- Follows a cam and passes its push on to a lever.
- It turns on a plain bush that is pressed into it. The bush is 18 mm outside and 25 mm long, and runs on a 16 mm pin.
- The lever's two arms stand 26 mm apart.
- The cam is hardened steel, 20 mm wide. Where the load is highest its radius is 121 mm.
- Load: 11.5 kN for some hundredths of a second at the end of each closing stroke, with shocks on top.
- 3,000 cycles; greased, in a closed cabinet.
- One per switch, 200 switches a year.

The load is short but high, and it bears on a narrow line, so surface pressure decides. With an outside diameter of 44, 11.5 kN over the cam's width of 20 gives a contact pressure of about 1,070 MPa. That is too much for soft steel, but well within what through-hardened bearing steel bears.

So the ring is turned from 100Cr6 bar, hardened right through to 60 HRC and ground inside and outside. The wall of 13 keeps it round under the load.

The bore of 18 grips the pressed bush, which sees 29 MPa (11.5 kN over 16 × 25). At 25.6 long, the ring has 0.2 free at each arm. All edges are chamfered by 1, which leads the bush in and keeps the rims from digging into the arms.

CAD program (CadQuery, mm):

```python
"""Roller."""

import cadquery as cq

LARGE_PIN = 16
LATCH_T = 12
FORK_W = 50
ROLLER_D = 44
ROLLER_BUSH = (LARGE_PIN, 18, 25)

inside = ROLLER_BUSH[1]
outside = ROLLER_D
length = FORK_W - 2 * LATCH_T - 0.4
edge = 1

result = (
    cq.Workplane("XY")
    .circle(outside / 2)
    .circle(inside / 2)
    .extrude(length)
    .edges("%CIRCLE")
    .chamfer(edge)
)
```
